- Pushes a fuel nozzle's main valve open; a roller on the hand lever pushes its foot.
- Datum: valve seat, minus toward the lever.
- Valve end: an aluminium skirt with its end face at -10 and a 5.0 mm blind hole from there to -1. It must stay fast on the stem.
- Guides: reamed 6.03 mm bores between -65 and -29.
- Seal: O-ring 5.8 x 1.9 in a 9.2 mm bore, around -45. The stem enters it foot first.
- Roller: surface at -82.3 with the valve shut; the stem must not touch it then.
- Travel 7 mm. Push up to 230 N, when opened against 5.2 bar.
- Diesel, and rain at the foot. 20,000 a year.

It slides through a seal for years, so it needs a smooth, rustproof surface: 304 stainless bar, turned at both ends and ground to 5.95 mm. That leaves 0.08 mm in the guides and squeezes the O-ring from 1.9 to 1.625 mm, 14 %.

The foot ends at -81.5, which keeps 0.8 mm of free play to the roller, so the valve can always seat. A slim lead-in there, 0.9 mm long, opens the O-ring without cutting it.

At the other end a peg 8 mm long is pressed into the skirt, 0.03 mm over its hole. The push does not rely on that fit: the shoulder at -10 carries it. Its ring of 7.9 mm² sees 230/7.9 = 29 MPa, which aluminium takes. The hole is 1 mm deeper than the peg, so the shoulder always seats first.

The part in FreeCAD (millimetres):

```python
"""Stem."""

import FreeCAD as App
import Part
from FreeCAD import Vector

STEM_D = 5.95
STEM_FOOT = -81.5
STEM_CHAMFER = 0.3
STEM_SHOULDER = -10
STEM_PEG_D = 5
STEM_PEG = 8

r, peg, top = STEM_D / 2, STEM_PEG_D / 2 + 0.015, STEM_SHOULDER + STEM_PEG

# radii and heights, revolved about z
points = [
    (0, STEM_FOOT), (r - STEM_CHAMFER, STEM_FOOT), (r, STEM_FOOT + 3 * STEM_CHAMFER), (r, STEM_SHOULDER),
    (peg, STEM_SHOULDER), (peg, top - 0.8), (peg - 0.3, top), (0, top),
]
profile = Part.makePolygon([Vector(x, 0, z) for x, z in points + points[:1]])
result = Part.Face(profile).revolve(Vector(0, 0, 0), Vector(0, 0, 1), 360)

Part.show(result)
```
